- Body of a closed 1.8 kW servo motor. It holds the stator, joins two end castings and sheds about 120 W of winding loss to still air at 40 °C.
- Datum: front end z = 0, shaft axis, y up. Length 95 mm, inside a 180 mm square.
- Steel stator, 156.25 mm across, z 30 to 75, entered from the front. It must not slip at 28.7 N m. Its top has a keyway 4.3 wide and 2.5 deep.
- End spigots, 6 long, true to the stator's bore: 156.98 front, 153.98 rear.
- Four M8 screws per end on a 183 circle, from 30°, reaching up to 16.4 in.
- M12 bolts at (±70.7, ±70.7) need access.
- Connector box at y = 90, on a gasket that spans x ±25.75 and z 40 to 95.5: M3 at x ±15.9, z 55.1 and 86.9. Leads need a 24 × 34 opening centred at z 71. Earth screw M4 at x 7, z 48.
- IP67. 12,000 a year.

Still-air cooling wants long fins, and fins along the axis suit an extrusion in 6063-T6, which needs no draft. Arms fill the square on all four sides, while the corners fall back to a 175 mm barrel for the M12 bolts. Fin grooves deepen from 5 mm mid-side to about 22 outside and leave 7 mm of wall over the stator. Next to the three screw ports on the finned sides the grooves stay shallow to keep metal round the thread.

The stator seat is bored to 156, so the stack sits 0.25 tight. Nominal hoop stress is 69,000 × 0.125/78 = 111 MPa, within the alloy's yield. A 1.3 mm shoulder at z 75 stops the stack, and a 4 mm hole at z 46 takes a pin for its keyway.

The front register, 157, lets the stator pass; the rear is 154. Shrinking distorts this uneven section, so both are finished with the stator in. M3 and M4 threads are blind, so they cannot leak. The pin's hole goes through to the bore, but it opens under the connector box, inside the gasket's rim.

The part in CadQuery (millimetres):

```python
"""Frame. Its front end is z = 0.

FRAME_END, WINDOW_FROM, WINDOW_TO, STACK_END, the z of BOX_SCREWS and all names in _AT are measured from the motor's mounting face, FLANGE_T ahead of that end.
"""

from math import acos, asin, cos, degrees, radians, sin, sqrt, tan
import cadquery as cq

SIDE = 180
FLANGE_T = 18
HALF = SIDE / 2
TIE_R, TIE_ANGLE = 91.5, 30  # M8 screws that hold both end castings to the frame
TIE_THREAD = 20
PITCH = {3: 0.5, 4: 0.7, 5: 0.8, 8: 1.25}
TAP_DRILL = {3: 2.5, 4: 3.3, 8: 6.8}
FRAME_END, BARREL_R, FIN_ROOT_R, SIDE_ARM, TOP_ARM = 113, 87.5, 85, 54.5, 57
FRAME_L = FRAME_END - FLANGE_T
FINS, FIN_T = (0, 6.5, 13.5, 21, 28.5, 36.5, 44.5, 53.3), 2.4
BOSS_FROM, BOSS_GROOVE = 36, 1.6  # the fins over a screw port are joined
PAD, PAD_GROOVE, PAD_GROOVE_DEEP, BAND = 26.5, 30.5, 6, 47.5
RIB_PITCH, RIB_DEEP = 1.5, 0.4
STATOR_R, STOP_R, RAW_BORE_R = 78, 76.7, 76  # the stator's seat, the bore behind its shoulder, and the bore as extruded
FRONT_BORE_R, REAR_BORE_R = 78.5, 77  # registers of the end castings, finished true to the stator once it is shrunk in
WINDOW_W, WINDOW_FROM, WINDOW_TO, WINDOW_CORNER = 24, 72, 106, 5.5  # holds the spare loops of the leads
SPIGOT_L = 6
SHEETS = 90
SHEET_T = 0.5
STACK_AT = 48
KEY_AT = 64
KEY_D = 4
KEY_L = 14
STACK = SHEETS * SHEET_T
STACK_END = STACK_AT + STACK
POWER, POWER_AT = (41.3, 31.75, 34.9, 32), 89  # MS3102E22, 1 3/8-18 UNEF
BOX_THREAD = 7.5
EARTH_X = 7
EARTH_AT = 66
EARTH_THREAD = 8.5


def polar(r, angle):
    return r * cos(radians(angle)), r * sin(radians(angle))


def turned(points, angle):
    """Corners (x, y, ...) turned about the origin."""
    c, s = polar(1, angle)
    return [(x * c - y * s, x * s + y * c, *rest) for x, y, *rest in points]


def circle_of(r, count, start=0):
    return [polar(r, start + 360 * k / count) for k in range(count)]


def square_of(spacing):
    return [(x * spacing / 2, y * spacing / 2) for x, y in ((1, 1), (-1, 1), (-1, -1), (1, -1))]


def blended(corners):
    """Each corner (x, y) or (x, y, radius) of a closed outline as one point, or as the start, middle and end of its arc."""
    out = []
    for before, (x, y, *radius), after in zip(corners[-1:] + corners[:-1], corners, corners[1:] + corners[:1]):
        here = cq.Vector(x, y)
        if not radius:
            out.append([here])
            continue
        a, b = ((cq.Vector(*other[:2]) - here).normalized() for other in (before, after))
        half = acos(a.dot(b)) / 2
        leg, rise = radius[0] / tan(half), radius[0] / sin(half) - radius[0]
        out.append([here + a * leg, here + (a + b).normalized() * rise, here + b * leg])
    return out


def outline(corners):
    """A closed wire through corners (x, y) or (x, y, radius)."""
    spots, edges = blended(corners), []
    for a, b in zip(spots, spots[1:] + spots[:1]):
        if len(a) == 3:
            edges.append(cq.Edge.makeThreePointArc(*a))
        if (b[0] - a[-1]).Length > 1e-6:
            edges.append(cq.Edge.makeLine(a[-1], b[0]))
    return cq.Wire.assembleEdges(edges)


def section(corners):
    """A half section (radius, z), to be revolved about Z."""
    return cq.Workplane("XZ").polyline(corners).close()


def tapped(d, thread, drilled):
    """Half section of a blind tapped hole that goes down from z = 0."""
    core = TAP_DRILL[d] / 2
    return section([(0, 0), (d / 2, 0), (d / 2, -thread), (core, -thread), (core, -drilled), (0, -drilled - core * tan(radians(20)))])


def tapped_hole(d, thread):
    return tapped(d, thread, thread + 2 * PITCH[d]).revolve(360, (0, 0, 0), (0, 1, 0)).val()


def upright(y, z, x=0):
    """A plane on top of the motor, with its normal up and its y to the front."""
    return cq.Plane(origin=(x, y, z), xDir=(1, 0, 0), normal=(0, 1, 0))


TIES = circle_of(TIE_R, 4, TIE_ANGLE)


def ribbed(start, end):
    """Fine ribs between two points of an outline that runs anticlockwise."""
    a, b = cq.Vector(*start), cq.Vector(*end)
    count = 2 * round((b - a).Length / RIB_PITCH)
    inward = cq.Vector(a.y - b.y, b.x - a.x).normalized() * RIB_DEEP
    return [(p.x, p.y) for p in (a + (b - a) * (k / count) + inward * (k % 2) for k in range(count + 1))]


def finned_side():
    """The tips and grooves of a side that faces +x."""
    fins, corners = sorted({way * y for y in FINS for way in (1, -1)}), []
    for low, high in zip(fins, fins[1:]):
        a, b = low + FIN_T / 2, high - FIN_T / 2
        if low > BOSS_FROM:
            corners += [(HALF, a, 1), *ribbed((HALF - BOSS_GROOVE, a), (HALF - BOSS_GROOVE, b)), (HALF, b, 1)]
        else:
            corners += [(HALF, a, 1), *[(sqrt(FIN_ROOT_R**2 - y**2), y, 1.2) for y in (a + 0.2, b - 0.2)], (HALF, b, 1)]
    return corners


def plain_side():
    """The pad for box and label between two grooves and two ribbed bands, as if it faced +x."""
    floor = HALF - PAD_GROOVE_DEEP
    groove = lambda a, b: [(HALF, a, 0.6), (floor, a, 1.2), (floor, b, 1.2), (HALF, b, 0.6)]
    return [*ribbed((HALF, -BAND), (HALF, -PAD_GROOVE - 1)), *groove(-PAD_GROOVE, -PAD), *groove(PAD, PAD_GROOVE), *ribbed((HALF, PAD_GROOVE + 1), (HALF, BAND))]


def frame_outline():
    corners, sweep = [], degrees(acos(TOP_ARM / BARREL_R) - asin(SIDE_ARM / BARREL_R))
    count = 2 * round(radians(sweep) * BARREL_R / RIB_PITCH)
    for angle, arm in ((0, SIDE_ARM), (90, TOP_ARM), (180, SIDE_ARM), (270, TOP_ARM)):
        side = plain_side() if angle == 90 else finned_side()
        root, start = sqrt(BARREL_R**2 - arm**2), degrees(asin(arm / BARREL_R))
        barrel = [polar(BARREL_R - RIB_DEEP * (k % 2), start + sweep * k / count) for k in range(2, count - 1)]
        corners += turned([(root, -arm, 1), *ribbed((root + 1.5, -arm), (HALF - 2, -arm)), (HALF, -arm, 1), *side,
                           (HALF, arm, 1), *ribbed((HALF - 2, arm), (root + 1.5, arm)), (root, arm, 1), *barrel], angle)
    return corners


BOX_SCREWS = [(x, POWER_AT - y) for x, y in square_of(POWER[1])]

shoulder = STACK_END - FLANGE_T
bore = section([(0, 0), (FRONT_BORE_R + 0.6, 0), (FRONT_BORE_R, 1.2), (FRONT_BORE_R, SPIGOT_L), (STATOR_R, SPIGOT_L + 1), (STATOR_R, shoulder), (STOP_R, shoulder),
                (STOP_R, FRAME_L - SPIGOT_L), (REAR_BORE_R, FRAME_L - SPIGOT_L), (REAR_BORE_R, FRAME_L - 1.2), (REAR_BORE_R + 0.6, FRAME_L), (0, FRAME_L)]).revolve(360, (0, 0, 0), (0, 1, 0))
window = (
    cq.Workplane(upright(HALF, (WINDOW_FROM + WINDOW_TO) / 2 - FLANGE_T))
    .rect(WINDOW_W, WINDOW_TO - WINDOW_FROM)
    .extrude(RAW_BORE_R - HALF - 2)
    .edges("|Y")
    .fillet(WINDOW_CORNER)
)
key_hole = cq.Workplane(upright(HALF, KEY_AT - FLANGE_T)).circle(KEY_D / 2).extrude(-KEY_L)

frame = cq.Workplane("XY").add(outline(frame_outline())).toPending().extrude(FRAME_L).cut(bore)
frame = frame.cut(cq.Workplane("XY").pushPoints(TIES).circle(TAP_DRILL[8] / 2).extrude(FRAME_L))
for z in (0, FRAME_L - TIE_THREAD):
    frame = frame.cut(cq.Workplane("XY", origin=(0, 0, z)).pushPoints(TIES).circle(8 / 2).extrude(TIE_THREAD))
frame = frame.cut(window)
for x, z in BOX_SCREWS:
    frame = frame.cut(tapped_hole(3, BOX_THREAD).moved(upright(HALF, z - FLANGE_T, x).location))
frame = frame.cut(tapped_hole(4, EARTH_THREAD).moved(upright(HALF, EARTH_AT - FLANGE_T, EARTH_X).location))
frame = frame.cut(key_hole)

result = frame
```
